Inside a cargo quadcopter, the flight controller has to sit above the power board. Design the piece that carries it.

- Four M3 threaded posts stand at x = ±48, y = ±14 mm from the board's centre; their tops are 18 mm above the board.
- The controller is 64 x 42 x 17 mm and weighs 66 g. It sits centred, stuck on a 58 x 36 mm foam pad.
- Tall plugs rise past this level on both sides, from y = ±27.5 mm outward. A radio begins at x = 62 mm.
- Bare solder joints at 44 V lie on the board below. A dropped or bent piece must not short them.
- It has to come off with a hex key for access to the board.
- The controller holds inertial sensors. The rotors shake the frame once a turn, at 2,300 to 3,050 rpm in hover, depending on the load, and at 4,700 rpm at most.
- 60 a year.

The live joints underneath rule out bare metal, so this is phenolic laminate, routed from 3 mm sheet. A flat plate is enough, because the posts already set the height.

I make it 106 x 40 mm with 5 mm corners. That leaves 5 mm from each hole's centre to the end, 7.5 mm to the plugs at each side and 9 mm to the radio. It also supports the whole foam pad; the controller overhangs by only 1 mm a side.

The long span is 96 mm between posts. With 0.65 N at the middle and about 7 GPa for the laminate, a 1.5 mm sheet would sag 0.65 × 96³ / (48 × 7,000 × 11.25) = 0.15 mm. That is little as a sag, but it means that the loaded tray would bounce at about √(9.81 / 0.00015) / 2π = 40 Hz, or at most twice that if the screws hold its ends rigid. The rotors shake it at 38 to 78 Hz, so it could resonate under the inertial sensors, and the foam can't be counted on to stop that. At 3 mm the sheet is eight times as stiff and sags 0.019 mm. Even with its ends free to tilt, it then bounces at √(9.81 / 0.000019) / 2π = 114 Hz, or 108 Hz with half of the tray's own 17 g counted in, which is above the rotors' once-a-turn shake even at 4,700 rpm. The screws are M3 x 8, which puts 5 mm of thread into the posts. Four 3.4 mm holes take M3 screws with some play for the posts' positions. There is nothing else to cut, so one pass round the outline finishes it.

The model, in build123d:

```python
"""Control tray. The origin is over the board's centre; z = 0 is the tray's underside, on the posts' tops, 18 mm above the board."""

from build123d import *

UP = (0, 0, 1)
BOTH = (-1, 1)
CUT = Mode.SUBTRACT
M3_CLEAR = 3.4


def four(x, y):
    return [(a * x, b * y) for a in BOTH for b in BOTH]


POWER_POSTS = four(48, 14)
CONTROL_TRAY_T = 3  # keeps the loaded tray's bounce above the rotors' 78 Hz


def holes(places, d):
    with Locations(places):
        Circle(d / 2, mode=CUT)


def plate(outline, thickness):
    with BuildPart() as p:
        extrude(outline.sketch, thickness, dir=UP)
    return p.part


with BuildSketch() as s:
    RectangleRounded(106, 40, 5)
    holes(POWER_POSTS, M3_CLEAR)

result = plate(s, CONTROL_TRAY_T)
```
